This plate covers a folding saw on the outside of a pocket tool's handle and keeps fingers off its teeth. Datum: the saw's pivot axis, x toward the handle's rear, y toward its back.

- Held by domed screws, heads Ø7.8, into Ø4.97 posts at (0, 0) and (78, 0.4).
- The saw and its washers need a 3.5 mm gap between handle wall and cover.
- The shut saw's teeth face -y. Its plain heel needs a rest at (9.6, -5.7), before the teeth touch anything.
- A thumb must reach the saw's slot, x = 10 to 26, y = 3 to 7.3.
- A neighbouring cover's edge runs through (8, -7.4), (33, -6.7) and (76, -8.5); the two must not touch.
- Hand pressure only; sweat and rain.
- 300,000 a year, at low cost.

Nothing here has to spring or hold an edge, so unhardened 304 sheet, 1 mm thick, is enough. It is blanked, coined, flanged, pierced and polished.

The edge along the teeth is rolled down as a flange 4.4 mm high, measured from the outer face. With a 3.5 mm gap and 1 mm of sheet, it ends 0.1 mm above the handle's wall and closes the slot. Its outside follows the neighbouring cover with a 0.6 mm gap. Its inside gives the saw's heel its rest, so the teeth stay clear.

On the other side the outline dips to y = 0.4 near the pivot and rises to 2.6 at x = 51. That bares the whole thumb slot.

Both screw holes are Ø5.2, loose on the posts, because they are only punched. The front one has a seat Ø8.8, sunk 0.3 mm. A shallow sunk panel and two windows complete the face.

The part in CadQuery (millimetres):

```python
"""Saw cover. The saw's pivot axis is at (0, 8.1), not at the origin; the outer face is at z = 0, and the saw lies toward -z."""

import math

import cadquery as cq

SAW_REAR = 78
FRONT_Y = 8.1
REAR_Y = 8.5
SAW_PIVOTS = [(0, FRONT_Y), (SAW_REAR, REAR_Y)]
PLAY = 0.1
LOOSE_BORE = 5.2
COVER_R, SEAT_D = 1.6, 8.8
COVER_T, FLANGE_H, COIN_DEPTH = 1, 4.4, 0.3
SEAM, SEAM_GAP = [(7.9, 1, 0), (33, 2.2, 400), (76.5, -0.1, 20)], 0.6
SAW_FLANGE = [*((x, y + SEAM_GAP / 2, r) for x, y, r in SEAM), (89.4, 1.5, 2.4), (81.8, 13.7, 6), (75, 14.5)]
SAW_RIM = [(75, 13.2, 0.4), (74.1, 13.2, 0.4), (74.1, 14.5, 0.3), (64, 15.7, 18), (51.2, 10.5, 15), (8, 8.4, 3), (4.4, 15.1, 3.5),
           (-5.3, 13.7, 4.5), (-7, 0.2, 5.5), (7, 0.7, 0.3), (7, 2.1, 0.4), (7.9, 2.1, 0.4)]
SAW_PANEL = [(8.2, 6.9, 1.3), (9.5, 3.1, 0.8), (33, 4.3, 400), (65, 2.9, 0.8), (65.7, 4.9, 0.8), (53.2, 9.4, 3)]
SAW_WINDOWS = [[(59.6, 9.2, 1), (73.3, 4.3, 1), (71.7, 10.8, 0.8), (64.3, 11.5, 6)], [(79.5, 2.3, 0.9), (85.9, 3.1, 0.9), (82.9, 7.1, 0.9)]]


def line(corners, close=False):
    """A line through corners (x, y, radius), each rounded to its radius."""
    spots, radii = [cq.Vector(c[0], c[1]) for c in corners], [c[2] if len(c) > 2 else 0 for c in corners]
    bends = []
    for i, (spot, radius) in enumerate(zip(spots, radii)):
        back = (spots[i - 1] - spot).normalized()
        ahead = (spots[(i + 1) % len(spots)] - spot).normalized()
        half = back.getAngle(ahead) / 2
        reach = radius / math.tan(half)
        middle = spot + (back + ahead).normalized() * (radius / math.sin(half) - radius)
        bends.append((radius, spot + back * reach, middle, spot + ahead * reach))

    first = bends[-1][3] if close else bends[0][3]
    path = cq.Workplane("XY").moveTo(first.x, first.y)
    for radius, start, middle, end in bends if close else bends[1:]:
        path = path.lineTo(start.x, start.y)
        if radius:
            path = path.threePointArc(middle, end)
    return path.close() if close else path.wire()


def outline(corners):
    return line(corners, close=True)


def along(corners):
    """Workplane for a profile (to the left, up) at the start of a line of corners."""
    start = cq.Vector(*corners[0][:2])
    way = cq.Vector(*corners[1][:2]) - start
    return cq.Workplane(cq.Plane(origin=start, xDir=(-way.y, way.x, 0), normal=way))


flange = SAW_FLANGE
rim = SAW_RIM
panel = SAW_PANEL
windows = SAW_WINDOWS
pivots = SAW_PIVOTS

clearance = (
    along(flange)
    .moveTo(-PLAY, -FLANGE_H)
    .rect(COVER_R + PLAY, FLANGE_H + PLAY, centered=False)
    .sweep(line(flange), transition="transformed")
)

# Section of a quarter bend with a leg that runs on down
inner_r = COVER_R - COVER_T
slant = math.sqrt(0.5)
elbow = (
    along(flange)
    .moveTo(0, -FLANGE_H)
    .lineTo(COVER_T, -FLANGE_H)
    .lineTo(COVER_T, -COVER_R)
    .threePointArc((COVER_R - inner_r * slant, -COVER_R + inner_r * slant), (COVER_R, -COVER_T))
    .lineTo(COVER_R, 0)
    .threePointArc((COVER_R - COVER_R * slant, -COVER_R + COVER_R * slant), (0, -COVER_R))
    .close()
    .sweep(line(flange), transition="transformed")
)

part = (
    outline(flange + rim)
    .extrude(-COVER_T)
    .cut(clearance)
    .union(elbow)
    .cut(outline(panel).extrude(-COIN_DEPTH))
)
for window in windows:
    part = part.cut(outline(window).extrude(-COVER_R))

result = (
    part
    .pushPoints([pivots[0]])
    .cboreHole(LOOSE_BORE, SEAT_D, COIN_DEPTH)
    .pushPoints([pivots[1]])
    .hole(LOOSE_BORE)
)
```
